- Drives the tilt axis of a robot head at 70:1, and must hold it when power is off.
- Sits on a motor's plain round shaft, 6 mm in diameter, which ends 24 mm from the motor flange. A pilot stands 2 mm proud of that flange.
- Meshes 21.5 mm from the flange with a bronze wheel: 70 teeth, normal module 0.5, 20° pressure angle, 2.9° right-hand helix, 22.5 mm between axes. The wheel's rim is 36.8 mm across. Its teeth are 0.08 mm thicker than half the pitch; play 0.03 mm.
- Passes through a 13.5 mm hole in the housing to get there.
- Wheel torque: 3 N m running, 5.1 N m at stall, 6.4 N m at rest when someone pushes the head. Up to 700 rpm, greased.
- Ten a year.

A single start gives 70:1. With a pitch radius of 4.98 mm the lead angle is 2.9°. At a friction of 0.08 the friction angle is 4.6°, so the wheel cannot drive it back.

I turn it from 16MnCr5, then case-harden it, grind the bore and polish the thread, because the bronze slides on it all the time. The thread is 10 mm long and 11 mm across, with its grooves widened for the thick bronze teeth.

The set screw needs a 12 mm hub. Beside the thread that would cut into the wheel's rim, so a 7.7 mm neck comes first and the hub starts 12 mm from the mesh. It ends 1 mm clear of the motor's pilot.

An M3 cone-point screw in the hub only places the worm. Retaining compound along 21 mm of shaft carries the load: 365 N over 396 mm² is 0.9 MPa.

The part in build123d (millimetres):

```python
"""Tilt worm."""

import math
from typing import NamedTuple
from build123d import *

LEFT = (-1, 0, 0)
UP = (0, 0, 1)
QUARTER = 6.35  # 1/4-20 UNC, the tripod thread
THREADS = {2: (0.4, 1.6), 2.5: (0.45, 2.05), 3: (0.5, 2.5), 4: (0.7, 3.3), QUARTER: (1.27, 5.1), 12: (1.5, 10.5)}  # pitch, tap drill
LEAD_IN = 0.3  # mouths of seats, ends of shafts
DRILL_POINT = 118
MOTOR_SHAFT = 6
CENTRES = 22.5
MODULE, TEETH, PRESSURE_ANGLE, BACKLASH = 0.5, 70, 20, 0.03
TOOTH_GAIN = 0.08  # the bronze teeth are so much thicker than half the pitch, the steel threads thinner
TILT_STARTS, TILT_HELIX = 1, 2.9
WORM_HALF, WORM_NECK_D, WORM_HUB_D, WORM_FILLET = 5, 7.7, 12, 0.5
WORM_HUB = (-18.5, -12)  # along the worm, from the mesh
WORM_SCREW_Z = sum(WORM_HUB) / 2


class Bore(NamedTuple):
    """Like holes: drilled ("drill"), flat-bottomed ("flat"), reamed or bored ("fit"), tapped ("tap"), or only the lead-in at a fit's far end ("sink")."""
    kind: str
    d: float
    depth: float
    way: tuple
    spots: list
    through: bool = False
    lead_in: bool = True


def core_depth(bore):
    """How deep the drill's full diameter goes ahead of a tap or a reamer."""
    return bore.depth + (0 if bore.through else 2 * THREADS[bore.d][0] if bore.kind == "tap" else 0.6 * (bore.kind == "fit" and bore.d < 10))


def core_d(bore):
    return THREADS[bore.d][1] if bore.kind == "tap" else round(bore.d - 0.2 * (bore.kind == "fit"), 1)


def hole_tools(bores):
    """The room that the holes take."""
    tools = []
    for bore in bores:
        r, core, deep = bore.d / 2, core_d(bore) / 2, core_depth(bore)
        mouth = [(r + LEAD_IN, 0), (r, LEAD_IN)] if bore.kind in ("fit", "sink") and bore.lead_in else [(r, 0)]
        if bore.through or bore.kind in ("flat", "sink") or bore.kind == "fit" and bore.d >= 10:
            end = [(0, bore.depth)]
        else:
            end = [(core, bore.depth), (core, deep)] * (bore.kind != "drill") + [(0, deep + core / math.tan(math.radians(DRILL_POINT / 2)))]
        tool = turned([(0, 0), *mouth, (r, bore.depth), *end])
        tools += [toward(spot, bore.way) * tool for spot in bore.spots]
    return tools


def toward(spot, way, x=None):
    """The place at spot whose z points along way."""
    return Plane(Vector(spot), x_dir=x, z_dir=Vector(way)).location


def turned(profile):
    """A solid of revolution about z from (radius, z) corners."""
    with BuildPart() as part:
        with BuildSketch(Plane.XZ):
            Polygon(*profile, align=None)
        revolve(axis=Axis.Z)
    return part.part


def wheel_pitch_r(helix):
    return MODULE * TEETH / 2 / math.cos(math.radians(helix))


def worm_pitch_r(helix):
    return round(CENTRES - wheel_pitch_r(helix), 2)


def worm_lead(starts, helix):
    return round(starts * math.pi * MODULE / math.cos(math.radians(helix)), 3)


def worm_groove(helix):
    """Width of the thread's groove at its root, and the angle of its flanks, in a plane through the axis."""
    slope = math.tan(math.radians(PRESSURE_ANGLE)) / math.cos(math.radians(helix))
    return round(worm_lead(1, helix) / 2 - 2.5 * MODULE * slope + TOOTH_GAIN + BACKLASH, 2), round(2 * math.degrees(math.atan(slope)), 1)


WORM_HOLES = [Bore("tap", 3, WORM_HUB_D / 2 - 1.5, LEFT, [(WORM_HUB_D / 2, 0, WORM_SCREW_Z)], True)]


def worm_profile(helix):
    tip, neck, hub = worm_pitch_r(helix) + MODULE, WORM_NECK_D / 2, WORM_HUB_D / 2
    return [(hub, WORM_HUB[0]), (hub, WORM_HUB[1]), (neck, WORM_HUB[1]), (neck, -WORM_HALF), (tip, -WORM_HALF), (tip, WORM_HALF - 1), (tip - 1, WORM_HALF)]


starts = TILT_STARTS
helix = TILT_HELIX

lead, (root_w, angle) = worm_lead(starts, helix), worm_groove(helix)
root, depth = worm_pitch_r(helix) - 1.25 * MODULE, 2.25 * MODULE + 0.1
top_w = root_w + 2 * depth * math.tan(math.radians(angle / 2))
with BuildPart() as groove:
    with BuildSketch(Plane.XZ):
        Polygon((root, -root_w / 2), (root + depth, -top_w / 2), (root + depth, top_w / 2), (root, root_w / 2), align=None)
    sweep(path=Edge.make_helix(lead, lead, root), is_frenet=True)
with BuildPart() as screw:
    add(turned([(0, WORM_HUB[0]), *worm_profile(helix), (0, WORM_HALF)]))
    fillet(screw.edges().filter_by(GeomType.CIRCLE).group_by(SortBy.RADIUS)[0].sort_by(Axis.Z)[0], WORM_FILLET)
    reach = math.ceil((WORM_HALF + top_w / 2) * starts / lead)
    for k in range(1 - reach - starts, reach):
        add(Pos(Z=k * lead / starts) * groove.part, mode=Mode.SUBTRACT)
    add(hole_tools([Bore("fit", MOTOR_SHAFT, WORM_HALF - WORM_HUB[0], UP, [(0, 0, WORM_HUB[0])], True), *WORM_HOLES]), mode=Mode.SUBTRACT)

result = screw.part
```
